People standing over an outdoor water valve must see how far its disc is open, from a plate that turns with the gearbox's output hub. The hub's flat, blackened top is 39.9 mm across and has an M4 thread on its axis and a 4 mm pin 12 mm from it, 90° from the line of the disc; the pin's top stands 2.7 mm above the hub. Ticks in the fixed cover begin 28 mm from the axis, the cover's top lies 1.6 mm below the hub's, and there is no load beyond a knock; 3,000 plates a year.

A flat plate is enough, so this is mild steel sheet, laser cut, tumbled and painted white against rain. At 2.66 mm thick it resists a knock and finishes flush with the pin.

It is 52 mm across, which stops about 2 mm short of the ticks and leaves them in sight.

Two arrowheads point in opposite directions along the disc's line, so the plate reads from either side. They are cut right through and can't wear off as print would. The hub that shows through them is black, so in a black plate they would be hard to make out from standing height. That is why the plate is white: the arrowheads show dark in it. Each is 9 mm wide at its base, 7 mm from the axis, which leaves room for the screw's washer; the corners are rounded to 0.8 mm.

The centre hole is 4.5 mm for the M4 screw. The pin's hole is 4.2 mm. The plate can shift 0.1 mm either way at the pin and 0.25 mm at the screw, 12 mm apart, so its angle is set to within about 1.7°, close enough to read by eye.

The model, in OpenSCAD:

```openscad
// Indicator.

$fn = 96;

SCREW_HOLE = 4.5;  // clears the M4 pan-head screw
INDICATOR_D = 52;
INDICATOR_T = 2.66;
ARROW_FROM = 7;
ARROW_TO = 20;
ARROW_W = 9;
ARROW_R = 0.8;
KEY_PIN_Y = 12;
KEY_HOLE = 4.2;

module arrow() {
    offset(r = ARROW_R)
        offset(delta = -ARROW_R)
            polygon([
                [ARROW_FROM, -ARROW_W / 2],
                [ARROW_TO, 0],
                [ARROW_FROM, ARROW_W / 2]
            ]);
}

module indicator() {
    linear_extrude(height = INDICATOR_T)
        difference() {
            circle(d = INDICATOR_D, $fn = 192);
            circle(d = SCREW_HOLE);
            translate([0, KEY_PIN_Y])
                circle(d = KEY_HOLE);

            // arrowheads in line with the disc; the black hub shows through the white plate
            for (angle = [0, 180])
                rotate(angle)
                    arrow();
        }
}

indicator();
```
